Three AAA cells lie side by side in a toy, alternately reversed, 10.7 mm apart. This part links the plus of one cell to the minus of its neighbour at the end wall of the bay. There are two in each toy, so 400,000 a year.

Measure from the floor on which the toy stands. The cells' axes are at 9.7 mm, the battery cover's inner face at 4.3 mm and the bay's ceiling at 15.1 mm. The end wall is 1.3 mm thick. Midway between the two cells the ceiling has a slot 2.7 mm wide and 1 mm deep in front of the wall, and behind it the wall's top edge is exposed at 15.5 mm.

A bought conical spring, 7 mm across at its base, is soldered on at the minus end and presses with about 3.5 N. The current is 0.4 A, and 1.3 A for half a second if the motor stalls. Leaking cells and damp hands are to be expected.

The bought spring supplies the pressure, so this can be a plain plate and need not be springy. Mild steel strip of 0.3 mm is enough, stamped at 400,000 a year and nickel plated against corrosion and for soldering.

The plate is 19.3 mm wide, which gives each cell an 8.6 mm field: room for the 7 mm spring on one side and for the plus cap on the other. It is 10.6 mm high and fills the wall from 0.2 mm above the cover to the ceiling.

A single tab, 2.4 mm wide, goes up through the slot. At assembly it is folded over the wall's top edge and 1.5 mm down behind it. The bend's inside is 1.34 mm across, so it closes round the 1.3 mm wall and holds the plate without screw or glue. The cells then press the plate flat against the wall.

The part in CadQuery (millimetres):

```python
"""Bridge contact, with its tab folded. x runs along the wall, y upward from the plate's lower edge,
which lies 4.5 above the floor under the toy, and z out of the wall toward the cells."""

import cadquery as cq

CELL_PITCH = 10.7
BAY_TOP = 15.1
BAY_WALL = 1.3
TAB_SEAT = BAY_TOP + 0.4
STRIP_T, PLATE_W, PLATE_Z = 0.3, 8.6, 4.5  # contacts
TAB_W = 2.4
TAB_LENGTH = 1.5
PLATE_H = BAY_TOP - PLATE_Z
TAB_ROOT, BEND_R = TAB_SEAT - PLATE_Z, BAY_WALL / 2 + 0.02
BRIDGE_W = CELL_PITCH + PLATE_W

plate = cq.Workplane("XY").box(BRIDGE_W, PLATE_H, STRIP_T, centered=(True, False, False))

tab = (
    cq.Workplane("YZ")
    .moveTo(0, 0)
    .lineTo(TAB_ROOT, 0)
    .threePointArc((TAB_ROOT + BEND_R, -BEND_R), (TAB_ROOT, -2 * BEND_R))
    .hLine(-TAB_LENGTH)
    .vLine(-STRIP_T)
    .hLine(TAB_LENGTH)
    .threePointArc((TAB_ROOT + BEND_R + STRIP_T, -BEND_R), (TAB_ROOT, STRIP_T))
    .lineTo(0, STRIP_T)
    .close()
    .extrude(TAB_W / 2, both=True)
)

result = plate.union(tab)
```
